- A coloured knob on the chest of a toy robot. It also fills the window in the front of the gearbox.
- The gearbox is two halves that close from left and right. The window lies across their seam, 4.2 mm wide and 3.0 mm high.
- Datum: the window's centre on the wall's outer face. The wall is 1.5 mm thick there.
- Inside, the roof is 2.4 mm above the centre.
- Outside, a neck bar stands 10 mm to each side.
- No working load, but a child will pull at it, and it must not come out while the gearbox is shut.
- 60,000 a year. No added fasteners or glue.

The two halves close round the window, so the block can have a waist in the wall and be wider on both sides of it. Nothing else needs to hold it.

The waist is 4 x 2.8 mm, 0.1 mm clear of the window all round, and 1.9 mm long for a 1.5 mm wall. It therefore drops into the first half without force. Inside, a foot 7 mm wide and 4.2 mm high laps the window by 1.4 mm at the sides and 0.6 mm above and below, and stays under the roof. A pull on the knob is taken by the wall.

The knob outside is 7 mm wide, 6 mm high and 5.7 mm long. Pockets from both sides leave a 1.6 mm web in it, so it cools without sinking. It is injection moulded in ABS and parted in its middle plane.

The part in OpenSCAD (millimetres):

```openscad
/*
Chest block. The knob on the front of the gearbox; the two case halves close round its waist.

x points back into the gearbox, y up and z to the left. The brief's datum, the window's centre on the wall's
outer face, lies at x = -41.3, y = 0, z = 0.
*/

$fn = 96;

R = 3.5;
T = 4;
DRAFT = 1.5;
EDGE = 0.4;
CASE_BODY = -41.5;  // the front wall's outer face
CASE_ROOM = -39.8;  // the front wall's inner face
CHEST_FACE = -47.3;
CHEST_BACK = -38.2;
CHEST_WAIST = 2.8;

eps = 0.01;
outer = CASE_BODY - 0.1;
inner = CASE_ROOM + 0.1;

module both_sides() {
    for (side = [0, 1])
        mirror([0, 0, side]) children();
}

// An oblong from x0 to x1, centred on y = 0, raised by height and narrowing as it goes.
module drafted(x0, x1, width, height) {
    length = x1 - x0;
    inset = height * tan(DRAFT);
    translate([(x0 + x1) / 2, 0, 0])
        linear_extrude(height = height, scale = [1 - 2 * inset / length, 1 - 2 * inset / width])
            square([length, width], center = true);
}

// A bar that is drafted both ways from its middle, with broken edges.
module plate(x0, x1, width, thickness = T, edge = EDGE) {
    inset = thickness / 2 * tan(DRAFT) + edge;
    hull() {
        both_sides()
            drafted(x0, x1, width, thickness / 2 - edge * cos(DRAFT));
        if (edge > 0)
            translate([(x0 + x1) / 2, 0, 0])
                cube([x1 - x0 - 2 * inset, width - 2 * inset, thickness], center = true);
    }
}

// A drafted pocket, sunk from z = 0.
module pocket(x0, x1, width, depth) {
    flare = eps * tan(DRAFT);
    translate([0, 0, eps])
        mirror([0, 0, 1])
            drafted(x0 - flare, x1 + flare, width + 2 * flare, depth + eps);
}

difference() {
    union() {
        plate(CHEST_FACE, outer, 6, 2 * R);
        plate(outer - 0.5, inner + 0.5, CHEST_WAIST, T, 0);
        plate(inner, CHEST_BACK, 4.2, 2 * R, 0);
    }
    both_sides()
        translate([0, 0, R])
            pocket(CHEST_FACE + 1.5, outer - 1.5, 3, 2.7);
}
```
